- Base of a short folding mast that holds a drone's satellite compass (44 g) about 110 mm above the fold.
- Datum: top of the hub cover, on the mast's axis. The 2 mm cover has four M2.5 clearance holes on a 30 mm circle, at 45° to the craft's axes.
- The mast ends in a tongue 3.9 mm thick and 8 mm wide. It swings 81° to left and right on a 3 × 10 mm spring pin, 12 mm up, and reaches 4 mm below the pin. Its shoulders, where the mast becomes round, are 7.5 mm above the pin.
- A locking sleeve on the mast, 15 mm outside with an 11 mm bore, screws down over the joint. Its end must seat 6 mm above the cover and set the mast square.
- Electronics boxes stand 22 mm behind the axis and 30 mm ahead.
- 2,000 a year.

The locking sleeve sets the shape. It needs a flat ring to land on and a round post to centre it. I give it a boss 17 mm across and 6 mm high, and above that a round fork 10.9 mm across, which fits the sleeve's 11 mm bore. Screwed down, the sleeve sits square on the boss and holds the mast upright without play from the pin.

The fork's slot is 4 mm wide for the 3.9 mm tongue. Its floor is level with the boss, 6 mm under the pin. The tongue's corners sweep 5.7 mm, so they just pass. The fork ends 5 mm above the pin: its top corners are 7.1 mm from the pin's axis, so the mast's shoulders pass them too. The fork is cut to 9 mm across its cheeks, which leaves 2.5 mm on each side to grip the pin.

Below is a cross, 3 mm thick, whose arms reach only the four screws and stay clear of the boxes.

Fork, slot and cross are milled from 6061 in one set-up, so they are true to each other. The piece is then turned over and faced, and the pin's hole is drilled in a jig.

CAD program (OpenSCAD, mm):

```openscad
// Mast foot.

$fn = 96;

CLEAR_M2_5 = 2.9;
RUNNING = 0.05;
MAST_PIVOT = 12;
FOOT_T = 3;
FOOT_BOSS = [17, 6];
FOOT_R = 15;
FOOT_SLOT = 2;
FORK_D = 11 - 2 * RUNNING;
FORK_FLATS = 9;
FORK_TOP = 17;
FORK_SLOT = 4;
FORK_FLOOR = FOOT_BOSS[1];
MAST_PIN = 3;

module slot(centres, width) {
    hull()
        for (s = [1, -1])
            translate([s * centres / 2, 0])
                circle(d = width);
}

module cross() {
    difference() {
        offset(r = -2.5) offset(delta = 2.5) {
            for (s = [1, -1])
                rotate(45 * s)
                    slot(2 * FOOT_R, 7);
            circle(9.5);
        }
        for (a = [45 : 90 : 315])
            rotate(a)
                translate([FOOT_R - FOOT_SLOT / 2, 0])
                    slot(FOOT_SLOT, CLEAR_M2_5);
    }
}

module fork() {
    linear_extrude(FORK_TOP)
        intersection() {
            circle(d = FORK_D);
            square([FORK_FLATS, 2 * FORK_D], center = true);
        }
}

difference() {
    union() {
        linear_extrude(FOOT_T)
            cross();
        cylinder(d = FOOT_BOSS[0], h = FOOT_BOSS[1]);
        fork();
    }
    translate([-FORK_SLOT / 2, -FORK_D, FORK_FLOOR])
        cube([FORK_SLOT, 2 * FORK_D, FORK_TOP]);
    translate([FORK_D / 2, 0, MAST_PIVOT])
        rotate([0, -90, 0])
            cylinder(d = MAST_PIN, h = FORK_D + 1);
}
```
